The last pinion of a steering servo's gear train turns a steel output wheel of 41 teeth, module 0.4, 20 degrees, shift -0.4, whose axis is 10.4 mm away. It runs greased on a fixed 2 mm hardened axle, slowly but with 0.87 N m at stall. Measured up from the gear it rests on, the output wheel's teeth lie from 0.4 to 4.4 mm; its own driving wheel, 1.9 mm thick and with a hole to be made to suit the pinion, lies from 4.8 to 6.7 mm; and a bush flange is at 6.95 mm. Play counts, since it shows at the steering arm. One goes into each of 50,000 servos a year.

This pinion carries the highest tooth force in the train: 0.87 / 0.0022 = 395 N. On a 4 mm face of module 0.4 that is about 600 MPa at the root, so it is 16MnCr5, case-hardened.

The axis distance fixes 11 teeth. A shift of +0.4 keeps their roots thick, and the tips are 0.1 modules short to keep a land.

- The driving wheel sits at the top, so there the teeth are turned down to 4.8 mm across over 1.9 mm and pressed into a toothed hole. Eleven teeth share the torque, and the full teeth below stop the wheel at its height.
- The lower 4.8 mm keeps full teeth, 0.4 mm beyond the output wheel on each side.
- The bore is lapped to 2.02 mm. The 0.02 mm of play is small because any tilt here reaches the arm.
- At 6.7 mm long, the bore also guides the wheel squarely.

CAD program (build123d, mm):

```python
"""Third pinion."""

from math import acos, cos, degrees, pi, radians, sin, tan
from typing import NamedTuple
from build123d import *

class Gear(NamedTuple):
    """Involute teeth, with the first tooth on +x."""
    module: float
    teeth: int
    shift: float
    pressure_angle: float = 20
    backlash: float = 0.02
    short: float = 0  # modules by which the tips are turned down, for a land of 0.4 modules

    @property
    def pitch_r(self):
        return self.module * self.teeth / 2

    @property
    def tip_r(self):
        return self.pitch_r + self.module * (1 + self.shift - self.short)

    @property
    def root_r(self):
        return self.pitch_r - self.module * (1.25 - self.shift)

    @property
    def base_r(self):
        return self.pitch_r * cos(radians(self.pressure_angle))

    @property
    def stub_r(self):
        """What is left of a pinion's teeth where they are turned down to enter its wheel."""
        return round(self.pitch_r + self.module * 0.5, 2)

    @property
    def pilot_d(self):
        """The drilled hole that a wheel's toothed hole is broached from."""
        return round(2 * self.root_r + 0.6 * self.module, 1)

    def half_tooth(self, r):
        """Half of a tooth's thickness at radius r, in degrees."""
        flank, there = radians(self.pressure_angle), acos(min(self.base_r / r, 1))
        thickness = self.module * (pi / 2 + 2 * self.shift * tan(flank)) - self.backlash
        return degrees(thickness / 2 / self.pitch_r + tan(flank) - flank - tan(there) + there)

    def point(self, tooth, side, r):
        return polar(r, 360 * tooth / self.teeth + side * self.half_tooth(r))


THIRD_PINION = Gear(0.4, 11, 0.4, short=0.1)
THIRD_T = 1.9
THIRD_PINION_L = 6.7
STUB_LEAD = 0.15
CENTRE_AXLE_D = 2
SLOW_PLAY = 0.02
UP = (0, 0, 1)


def polar(r, angle):
    return r * cos(radians(angle)), r * sin(radians(angle))


def teeth(gear, tip_r=None):
    """The outline of a gear, with its tips turned down to tip_r if that is given."""
    tip_r = tip_r or gear.tip_r
    start = max(gear.base_r, gear.root_r)
    with BuildLine(mode=Mode.PRIVATE) as tooth:
        for side in (-1, 1):
            ThreePointArc(*[gear.point(0, side, r) for r in (start, (start + tip_r) / 2, tip_r)])
            if start > gear.root_r:
                Line(gear.point(0, side, gear.root_r), gear.point(0, side, start))
        RadiusArc(gear.point(0, 1, tip_r), gear.point(0, -1, tip_r), tip_r)
        RadiusArc(gear.point(1, -1, gear.root_r), gear.point(0, 1, gear.root_r), gear.root_r)
    return Face(Wire([edge.rotate(Axis.Z, 360 * k / gear.teeth) for k in range(gear.teeth) for edge in tooth.edges()]))


gear = THIRD_PINION
bore_d = CENTRE_AXLE_D + SLOW_PLAY
length = THIRD_PINION_L
stub = THIRD_T
stub_on_top = True

with BuildPart() as part:
    extrude(teeth(gear), amount=length, dir=UP)
    with BuildSketch(Plane.XZ):
        bore = bore_d / 2
        line = [(bore, 0), (gear.stub_r - STUB_LEAD, 0), (gear.stub_r, STUB_LEAD), (gear.stub_r, stub),
                (gear.tip_r + 1, stub), (gear.tip_r + 1, length), (bore, length)]
        Polygon(*[(r, length - z if stub_on_top else z) for r, z in line], align=None)
    revolve(axis=Axis.Z, mode=Mode.INTERSECT)

result = part.part
```
